Background: a 12 mm air cylinder is driven in both directions, and one seal on its piston must hold the pressure from either side.

Requirements:
- Bore 12 H8, polished to Ra 0.4.
- Groove in the piston: root 8 mm, width 1.5 mm, between lands of 11.92 mm. The seal is stretched over a land.
- 0.07 to 1.0 MPa, changing sides at every stroke.
- At the least pressure the air gives 5.9 N, and a rod seal takes part of it.
- Speed up to 500 mm/s, greased once for life, -10 to 60 °C.
- It must not roll over in its groove.

Low drag and both directions in a 1.5 mm groove rule out a pair of lip seals, and an O-ring that filled the height would be 2 mm thick. I use a tall, narrow ring, the same on both sides.

It is 7.9 mm inside and 12.4 mm outside, so 2.25 mm high in a space of 2 mm: squeezed 0.25 mm. The web is only 0.8 mm wide and ends in a full round, so a narrow line touches the bore. I estimate 21 N of pressing force in all, to be confirmed by test.

So tall a web could tip over. A foot 1.3 mm wide and 0.6 mm high sits in the groove with 0.2 mm of play, and six ribs on each side, 0.8 mm wide, prop the web out to 11.2 mm. Grease stays between them.

NBR stretches over the land and suits the grease. The mould parts at the web's side, so no flash lies on the crown.

The part in CadQuery (millimetres):

```python
"""Piston seal. Narrow double-acting seal with a round crown, its middle plane at z = 0."""

import cadquery as cq

BREAK = 0.2
SEAL_ID, SEAL_OD, SEAL_FOOT_W, SEAL_FOOT_H, SEAL_WEB = 7.9, 12.4, 1.3, 0.6, 0.8  # squeezed 0.25
SEAL_RIBS, SEAL_RIB_W, SEAL_RIB_D = 6, 0.8, 11.2  # keep it upright, with grease between them

foot_r = SEAL_ID / 2 + SEAL_FOOT_H
crown_r = (SEAL_OD - SEAL_WEB) / 2

seal = (
    cq.Workplane("XZ")
    .moveTo(SEAL_ID / 2, -SEAL_FOOT_W / 2)
    .lineTo(foot_r, -SEAL_FOOT_W / 2)
    .lineTo(foot_r, -SEAL_WEB / 2)
    .lineTo(crown_r, -SEAL_WEB / 2)
    .threePointArc((SEAL_OD / 2, 0), (crown_r, SEAL_WEB / 2))
    .lineTo(foot_r, SEAL_WEB / 2)
    .lineTo(foot_r, SEAL_FOOT_W / 2)
    .lineTo(SEAL_ID / 2, SEAL_FOOT_W / 2)
    .close()
    .revolve(360, (0, 0, 0), (0, 1, 0))
)

rib_l = (SEAL_RIB_D - SEAL_ID) / 2 - BREAK
ribs = (
    cq.Workplane("XY")
    .workplane(offset=-SEAL_FOOT_W / 2)
    .polarArray(SEAL_ID / 2 + BREAK + rib_l / 2, 0, 360, SEAL_RIBS)
    .rect(rib_l, SEAL_RIB_W)
    .extrude(SEAL_FOOT_W)
)

result = seal.union(ribs)
```
